- Rotor shaft with pinion for a servo motor, 5,000 rpm, 12 N m peak. Heights in mm from the mounting face, positive to the pinion.
- 75 to 89: pinion, 10 teeth, normal module 1.5, 10° left-hand, shift 0.4, tip 18.6. Tooth force 1,700 N across, 280 N along.
- 55 to 62: lip seal, bore 20, with gear oil in front.
- 36 to 51: ball bearing, bore 25, fixed both ways.
- 3.6 to 5.6: sliding brake disc, internal spline module 1.25, 28 teeth, 8 N m. It goes on before the bearing.
- -75 to -12: rotor core and end plates, bore 25; the core's tabs are 2.9 wide and 1.1 high.
- -119 to -107: ball bearing, bore 17.
- -149 to -127: resolver rotor, bore 9.52, 3 mm key in line with the tabs, then an M8 nut and washer.
- 3,000 a year.

The pinion's root is only 12.7 mm across, too little for a bore and a sound wall, so teeth and shaft are one piece. 16MnCr5 gives hard flanks and seal track over a tough core. It is turned, hobbed, case-hardened at the front and ground on its seats.

- The spline, 37.5 mm across, is the largest step. The seats get smaller toward both ends, so every part slides on from its own end; the 20 mm seal track clears the 18.6 mm pinion.
- The neck behind the teeth is 12.5 mm, below the root, for the hob's run-out. It rises with R18. The cross force bends it by 1,700 x 11.5 / 218 = 90 MPa at the 13 mm section.
- A 5 mm cone leads the spline into the disc.
- A groove for a circlip holds the front bearing against the 31 mm shoulder.
- The core's groove, 1.4 mm deep, and the key seat are milled in line, which ties the resolver to the magnets.

The part in FreeCAD (millimetres):

```python
"""Shaft."""

import FreeCAD as App
import Part
from FreeCAD import Vector
from math import acos, atan, cos, degrees, pi, radians, sin, tan

REAR = -134
FRONT_BORE = 25
FRONT_W = 15
FRONT_Z = 36
REAR_BORE = 17
REAR_W = 12
REAR_Z = -119
SEAL_BORE = 20
SEAL_W = 7
SEAL_Z = 55
TIP, PINION_D, PINION_EDGE, PINION_TURN = 89, 18.6, 1.5, -13
MODULE, TEETH, HELIX = 1.5, 10, -10
SHIFT, BACKLASH = 0.4, 0.08  # free of undercut; the tips are shortened
PINION_W = 14  # 1,260 MPa on the flanks at 12 N m against a wheel of 50 teeth
NECK_D, NECK_R = 12.5, 18  # the neck follows the hob's run-out up into the track's lead-in
TRACK_OVER, TRACK_EDGE = 0.3, 1.2  # the track keeps its full diameter beyond the seal's front face
TRACK_END = SEAL_Z + SEAL_W + TRACK_OVER + TRACK_EDGE
SHOULDER_D, CORE_SEAT_D, WAIST_D, STEP_D = 31, 25, 22, 14
TAIL, NUT_THREAD, THREAD_RELIEF_D, THREAD_RELIEF_W = -160, 8, 6.2, 2.5
JOURNAL_FIT, CORE_FIT, SLIP_FIT = 0.012, 0.06, 0.02
FRONT_CLIP = (23.9, 1.2, 3)  # DIN 471 for 25: groove, thickness, width
KEY_W = 3
KEY_H = 3
KEY_L = 10
KEY_DEPTH = 1.8
TAB_GROOVE = 1.4
CENTRE_D = 4  # centre holes
SHEET, SHEETS, STACK_TOP = 0.5, 114, -15
STACK = SHEET * SHEETS
STACK_END = STACK_TOP - STACK
PLATE_T = 3
SPLINE_MODULE = 1.25
SPLINE_TEETH = 28
SPLINE_CONE = 5
SPLINE_D, SPLINE_ROOT = SPLINE_MODULE * (SPLINE_TEETH + 2), SPLINE_MODULE * (SPLINE_TEETH - 2.5)
SPLINE_END, SPLINE_TOP = -1, FRONT_Z - 3  # cut on the shaft, and so long that it is in the disc 11 before the journal reaches its bearing
SHIELD_T = 4
WELL_H = 7
RESOLVER_PILOT_H = 4
RESOLVER_L = 22
RESOLVER_BORE = 9.52
SHIELD_Z = REAR - SHIELD_T
WELL_Z = SHIELD_Z + WELL_H
RESOLVER_Z = WELL_Z + RESOLVER_PILOT_H - RESOLVER_L
KEY_Z = RESOLVER_Z + RESOLVER_L / 2


def polar(radius, angle):
    return Vector(radius * cos(radians(angle)), radius * sin(radians(angle)), 0)


def lean(height, angle):
    return height * tan(radians(angle))


ORIGIN, UP = Vector(0, 0, 0), Vector(0, 0, 1)


def turned(points):
    """A solid turned about Z from (radius, height) or (radius, height, corner radius)."""
    places = [Vector(p[0], 0, p[1]) for p in points]
    corners = []
    for k, point in enumerate(points):
        corner = places[k]
        if len(point) == 2:
            corners.append((corner,))
            continue
        radius = point[2]
        back = (places[k - 1] - corner).normalize()
        ahead = (places[(k + 1) % len(places)] - corner).normalize()
        half = back.getAngle(ahead) / 2
        inward = (back + ahead).normalize()
        reach = radius / tan(half)
        corners.append((corner + back * reach, corner + inward * (radius / sin(half) - radius), corner + ahead * reach))
    edges = []
    for before, here in zip(corners[-1:] + corners[:-1], corners):
        edges.append(Part.LineSegment(before[-1], here[0]).toShape())
        if len(here) == 3:
            edges.append(Part.Arc(*here).toShape())
    return Part.Face(Part.Wire(edges)).revolve(ORIGIN, UP, 360)


def ring(bore, outside, low, high):
    return turned([(bore / 2, low), (outside / 2, low), (outside / 2, high), (bore / 2, high)])


def slot(floor, low, high):
    """A cutter for a round-ended groove along Z, between the centres of its ends."""
    side = KEY_W / 2
    a, b = Vector(floor, -side, low), Vector(floor, side, low)
    c, d = Vector(floor, side, high), Vector(floor, -side, high)
    wire = Part.Wire([
        Part.Arc(a, Vector(floor, 0, low - side), b).toShape(),
        Part.LineSegment(b, c).toShape(),
        Part.Arc(c, Vector(floor, 0, high + side), d).toShape(),
        Part.LineSegment(d, a).toShape(),
    ])
    return Part.Face(wire).extrude(Vector(KEY_H, 0, 0))


def tooth_flank(module, teeth, shift, helix, backlash, root, tip):
    """(radius, half angle of the tooth) at the root, along the involute, and at the tip."""
    pitch = module * teeth / 2 / cos(radians(helix))
    pressure = atan(tan(radians(20)) / cos(radians(helix)))
    base = pitch * cos(pressure)
    half = (pi / 2 + 2 * shift * tan(radians(20)) - backlash / module) / teeth + tan(pressure) - pressure
    rolls = [(r, acos(min(base / r, 1))) for r in (root, (root + tip) / 2, tip)]
    return [(r, degrees(half - tan(roll) + roll)) for r, roll in rolls]


def toothed(teeth, flank):
    """A wheel's section with a gap on +x."""
    step, (root, foot), (tip, _) = 360 / teeth, flank[0], flank[-1]
    edges = []
    for middle in ((k + 0.5) * step for k in range(teeth)):
        rising, falling = [polar(r, middle - a) for r, a in flank], [polar(r, middle + a) for r, a in flank[::-1]]
        edges.append(Part.Arc(*rising).toShape())
        edges.append(Part.Arc(rising[-1], polar(tip, middle), falling[0]).toShape())
        edges.append(Part.Arc(*falling).toShape())
        edges.append(Part.Arc(falling[-1], polar(root, middle + step / 2), polar(root, middle + step - foot)).toShape())
    return Part.Face(Part.Wire(edges))


TRACK_Z, CORE_SEAT_END, RESOLVER_TOP = SEAL_Z - 0.5, STACK_END - PLATE_T - 2, RESOLVER_Z + RESOLVER_L
THREAD_END, COLLAR_Z = RESOLVER_Z + 1, STACK_TOP + PLATE_T
FRONT_STEPS = [(SHOULDER_D, FRONT_Z, 0.3, 0.3), (FRONT_BORE + JOURNAL_FIT, TRACK_Z, 0.6, 0.3), (SEAL_BORE, TRACK_END, TRACK_EDGE, (SEAL_BORE - PINION_D) / 2)]
REAR_STEPS = [(SHOULDER_D, COLLAR_Z, 0.3, 0.3), (CORE_SEAT_D + CORE_FIT, CORE_SEAT_END, 1.5, 0.4), (WAIST_D, REAR_Z + REAR_W, 0.3, 0.3), (REAR_BORE + JOURNAL_FIT, REAR_Z - 2, 1, 0.3),
              (STEP_D, RESOLVER_TOP, 0.3, 0.3), (RESOLVER_BORE - SLIP_FIT, THREAD_END, 0.3, 0.3), (NUT_THREAD, TAIL, 1, 1)]
PINION_ROOT = MODULE * (TEETH / cos(radians(HELIX)) - 2.5 + 2 * SHIFT)
NECK_SLOPE = (SEAL_BORE - PINION_D) / 2 / TRACK_EDGE
NECK_Z = TRACK_END + (PINION_D - NECK_D) / 2 / NECK_SLOPE
CLIP_GROOVE = (FRONT_CLIP[0], FRONT_Z + FRONT_W, FRONT_CLIP[1] + 0.1)
SPLINE_BLANK = [(SHOULDER_D / 2, SPLINE_TOP), (SPLINE_D / 2, SPLINE_TOP - SPLINE_CONE)]  # its cone centres the disc, and brings the teeth to a point
KEY_FLOOR, TAB_FLOOR = RESOLVER_BORE / 2 - KEY_DEPTH, CORE_SEAT_D / 2 - TAB_GROOVE


def stepped(steps, start):
    """The outline of a run of steps, from the spline to the end."""
    points = []
    for diameter, end, along, across in steps:
        way = 1 if end > start else -1
        points += [(diameter / 2, start), (diameter / 2, end - way * along), (diameter / 2 - across, end)]
        start = end
    return points


front, rear = stepped(FRONT_STEPS, SPLINE_TOP), stepped(REAR_STEPS, SPLINE_END)
front.pop()  # the track's lead-in runs straight on into the neck
neck = [(NECK_D / 2, NECK_Z, NECK_R), (NECK_D / 2, TIP - PINION_W), (0, TIP - PINION_W)]

teeth = toothed(TEETH, tooth_flank(MODULE, TEETH, SHIFT, HELIX, BACKLASH, PINION_ROOT / 2, PINION_D / 2))
twist = degrees(2 * PINION_W * sin(radians(HELIX)) / (MODULE * TEETH))
spine = Part.Wire([Part.LineSegment(ORIGIN, Vector(0, 0, PINION_W)).toShape()])
helix = Part.Wire(Part.makeHelix(360 / abs(twist) * PINION_W, PINION_W, 1, 0, twist < 0))
sweep = Part.BRepOffsetAPI.MakePipeShell(spine)
sweep.setAuxiliarySpine(helix, True, 0)
sweep.add(teeth.OuterWire)
sweep.build()
sweep.makeSolid()
pinion = sweep.shape().common(turned([(0, -1), (PINION_D / 2 + 0.01, -1), (PINION_D / 2 + 0.01, PINION_W + 0.01, PINION_EDGE), (0, PINION_W + 0.01)]))
pinion.rotate(ORIGIN, UP, PINION_TURN)
pinion.translate(Vector(0, 0, TIP - PINION_W))

spline = toothed(SPLINE_TEETH, tooth_flank(SPLINE_MODULE, SPLINE_TEETH, 0, 0, 0, SPLINE_ROOT / 2, SPLINE_D / 2))
spline.translate(Vector(0, 0, SPLINE_END))
spline = spline.extrude(UP * (SPLINE_TOP - SPLINE_END))
spline = spline.cut(turned([*SPLINE_BLANK, (SPLINE_D, SPLINE_TOP - SPLINE_CONE), (SPLINE_D, SPLINE_TOP)]))

shaft = turned([(0, TAIL), *rear[::-1], *front, *neck])
shaft = shaft.fuse(spline).fuse(pinion)
for diameter, start, width in [CLIP_GROOVE, (THREAD_RELIEF_D, THREAD_END - THREAD_RELIEF_W, THREAD_RELIEF_W)]:
    shaft = shaft.cut(ring(diameter, SHOULDER_D, start, start + width))
for end, way in ((TIP, -1), (TAIL, 1)):
    shaft = shaft.cut(Part.makeCone(CENTRE_D / 2, 0, lean(CENTRE_D / 2, 60), Vector(0, 0, end), Vector(0, 0, way)))
key_reach = (KEY_L - KEY_W) / 2
shaft = shaft.cut(slot(KEY_FLOOR, KEY_Z - key_reach, KEY_Z + key_reach))
shaft = shaft.cut(slot(TAB_FLOOR, CORE_SEAT_END, STACK_TOP))

result = shaft.removeSplitter()
Part.show(result)
```
